The turning platform of a robot's head. Datum: the pan axis and the top face of its roller bearing; x forward, mm.

- Bearing: 20 bore, 12 deep. The inner ring, 41 across, has six M3 threads on a 28 circle, the first 30 degrees from x. The outer ring stands still, flush with it.
- Drive: a 12 mm hub, 12 long, comes up the bore to 1 above the datum. A tolerance ring, 12 x 13.5 x 4.5, round the hub's middle must slip at 1.3 to 1.9 N m.
- Angle sensor: its magnet ring, 16 bore and 4 high, sits 12.5 to 16.5 below the datum.
- Two side plates, 48 apart, fixed by M4 screws at x ±20, 7 above the datum.
- End stop: a 6 x 30 dowel pointing straight back, 7 above the datum, its tip 52 from the axis.

Tool and payload, 4 kg, sit 128 above the datum, in any attitude. Outdoors. Twenty a year.

With the head on its side the load tips the table with 4 x 9.81 x 0.128 = 5 N m. Six M3 screws into the inner ring hold that easily. What matters is that bearing, slip ring and sensor share one axis, so I mill the table and its stem from one piece of 6061.

The block is 62 x 48 x 12 mm. A raised pad, 36 mm across and 1 mm high, stands on the inner ring only and keeps the block off the fixed one. Below it the stem fits the bearing's bore, then narrows to 16 mm for the magnet ring.

From below, a 13.5 mm bore takes the tolerance ring. Its axis is held within 0.01 mm of the spigot's (a position tolerance of 0.02), since an off-centre ring would slip unevenly. Above the ring the hole narrows to 12.5 mm and gives it a stop.

The M3 heads sink 6 mm into the top. The flanks have two M4 threads each at mid-height, and the back a press hole that takes 9 mm of the dowel.

The part in build123d (millimetres):

```python
"""Pan table. The block's underside lies on z = 0, 1 above the bearing's top face.

PAN_SEAT, PAN_SENSOR_Z and TABLE_Z are heights over the head's tilt axis, which lies 116 below that face.
"""

from build123d import *

SIDES = (-1, 1)
PITCH = {3: 0.5, 4: 0.7, 5: 0.8, 6: 1.0, 8: 1.25, 14: 2.0}  # ISO 261, coarse
CLEAR = {3: 3.4, 4: 4.5, 5: 5.5, 6: 6.6, 8: 9.0}  # ISO 273, medium
TIGHT = 0.02
SLIP = 0.04
LEAD_IN = 0.5
PAN_BEARING = (20, 70, 12)
PAN_PCD_IN = 28
PAN_SEAT = 104
PAN_HUB = 12
PAN_HUB_SEAT = 13.5
PAN_RING_W = 4.5
PAN_SENSOR_Z = 99
PAN_MAGNET = (19.6, 16, 4)
STOP_PIN = (6, 30)
STOP_PIN_SUNK = (12, 9)
TABLE_Z, TABLE, TABLE_SPIGOT = PAN_SEAT + PAN_BEARING[2] + 1, (62, 48, 12), PAN_BEARING[2]
TABLE_SCREWS = [(x, TABLE_Z + TABLE[2] / 2) for x in (-20, 20)]
LOW = (Align.CENTER, Align.CENTER, Align.MIN)
HIGH = (Align.CENTER, Align.CENTER, Align.MAX)
DOWN = (0, 0, -1)
BACK = (-1, 0, 0)


def turned(x, z, degrees):
    """A point of a side view, swung up about its origin."""
    return tuple(Vector(x, z).rotate(Axis.Z, degrees))[:2]


def ring(diameter, count, start=0):
    return [turned(diameter / 2, 0, start + 360 * k / count) for k in range(count)]


def at(point, out, x_dir=None):
    """A place on a face, with z pointing out of the metal."""
    return Location(Plane(point, x_dir=x_dir, z_dir=out))


def on_side(points, y, side):
    return [at((x, y, z), (0, side, 0)) for x, z in points]


def bore(diameter, depth, lead_in=0):
    Cylinder(diameter / 2, depth, align=HIGH, mode=Mode.SUBTRACT)
    if lead_in:
        Cone(diameter / 2, diameter / 2 + lead_in, lead_in, align=HIGH, mode=Mode.SUBTRACT)


def tapped(size, depth):
    """A blind thread, with its tapping hole two pitches deeper."""
    bore(size, depth)
    bore(tap_drill(size), depth + 2 * PITCH[size])


def tap_drill(size):
    return {8: 6.8}.get(size, size - PITCH[size])


TABLE_NOSE = TABLE_Z - PAN_SENSOR_Z - 0.5
TABLE_BOLTS, PAN_RING_SUNK = ring(PAN_PCD_IN, 6, 30), (TABLE_SPIGOT - PAN_RING_W) / 2

with BuildPart() as table:
    Box(*TABLE, align=LOW)
    Cylinder(18, 1, align=HIGH)
    Cylinder((PAN_BEARING[0] - SLIP) / 2, TABLE_SPIGOT, align=HIGH)
    Cylinder((PAN_MAGNET[1] - SLIP) / 2, TABLE_NOSE, align=HIGH)  # carries the sensor's magnet ring
    with Locations(at((0, 0, -TABLE_NOSE), DOWN)):
        bore(PAN_HUB_SEAT, TABLE_NOSE - PAN_RING_SUNK, LEAD_IN)
        bore(PAN_HUB + 0.5, TABLE_NOSE)
    with Locations(*[(x, y, TABLE[2]) for x, y in TABLE_BOLTS]):
        bore(CLEAR[3], TABLE[2] + 1)
        bore(6.5, 6)
    with Locations(at((-TABLE[0] / 2, 0, TABLE[2] / 2), BACK)):
        bore(STOP_PIN[0] - TIGHT, STOP_PIN_SUNK[1] + 1)
    for side in SIDES:
        with Locations(*on_side([(x, z - TABLE_Z) for x, z in TABLE_SCREWS], side * TABLE[1] / 2, side)):
            tapped(4, 9)

result = table.part
```
